A rotary table for stone has a welded eight-sided drum with a separate machined deck on top. We need the ring inside the drum's upper end to which that deck is fastened.

Datum: drum axis, top edge of the walls.
- The walls are 8 mm thick and 690 mm across outside, with 270 mm corner faces. The ring's top must be flush with them.
- The deck is 30 mm thick, held by twelve M12 x 50 screws on a 610 mm circle, the first at 15°.
- A gear unit 440 mm in diameter hangs under the deck and is lowered through the ring with it. Allow 40 mm all round.
- The deck passes on 30 kN downward and 17.5 kNm of twist about the axis.
- Welding will distort the drum. The deck is bedded on a skim of epoxy filler that takes up the warp.

One per table, 40 tables a year.

The twist sets the joint: 17.5 kNm at 305 mm is 57 kN, or 4.8 kN on each of twelve screws. An M12 of class 12.9 clamps with about 65 kN, so friction holds it.

The screws reach 20 mm below the deck, so the ring is 20 mm S235 plate, tapped right through, and every turn of thread is used. S235 welds to the walls without preheating.

Outside, the ring follows the walls' inner faces. Its opening is 540 mm, which leaves 50 mm round the gear unit and 35 mm of land inside the screw circle.

The blank is cut from plate and welded in without its holes. They are drilled and tapped afterwards, because the heat would pull a finished bolt circle out of place. The ring's top is left as welded: the filler evens it out, and the screws are tightened fully only once it has set, or they would bend the deck to the warp.

The model, in OpenSCAD:

```openscad
// Drum rim. z = 0 lies on its underside, so the top edge of the walls is at z = 20; x points square to a side, not to a corner face.

$fn = 360;

PLATE = 20;  // thickness of the ring
WALL = 8;
WALL_BEND = 20;
// A bolt circle: thread, diameter and number of screws.
DRUM_RING_M = 12;
DRUM_RING_D = 610;
DRUM_RING_COUNT = 12;
RIM_LAND = 35;
DRUM_ACROSS = 690;
DRUM_CORNER = 270;

module outline(radius) {
    offset(r = radius) offset(delta = -radius) children();
}

module octagon(deep, wide, cut) {
    a = deep / 2;
    b = wide / 2;
    polygon([
        [a, b - cut], [a - cut, b], [cut - a, b], [-a, b - cut],
        [-a, cut - b], [cut - a, -b], [a - cut, -b], [a, cut - b]
    ]);
}

// A square whose corners are cut off by faces of that width.
module cut_square(across, corner) {
    octagon(across, across, corner / sqrt(2));
}

module inside_walls(across, corner, thick) {
    outline(WALL_BEND + 2)
        cut_square(across - 2 * thick, corner - 2 * thick * tan(22.5));
}

module ring_spots(d, count) {
    for (k = [0 : count - 1])
        rotate(180 / count + 360 * k / count)
            translate([d / 2, 0])
                children();
}

module rim() {
    linear_extrude(height = PLATE)
        difference() {
            inside_walls(DRUM_ACROSS, DRUM_CORNER, WALL);
            circle(d = DRUM_RING_D - 2 * RIM_LAND);
            ring_spots(DRUM_RING_D, DRUM_RING_COUNT)
                circle(d = DRUM_RING_M, $fn = 96);
        }
}

rim();
```
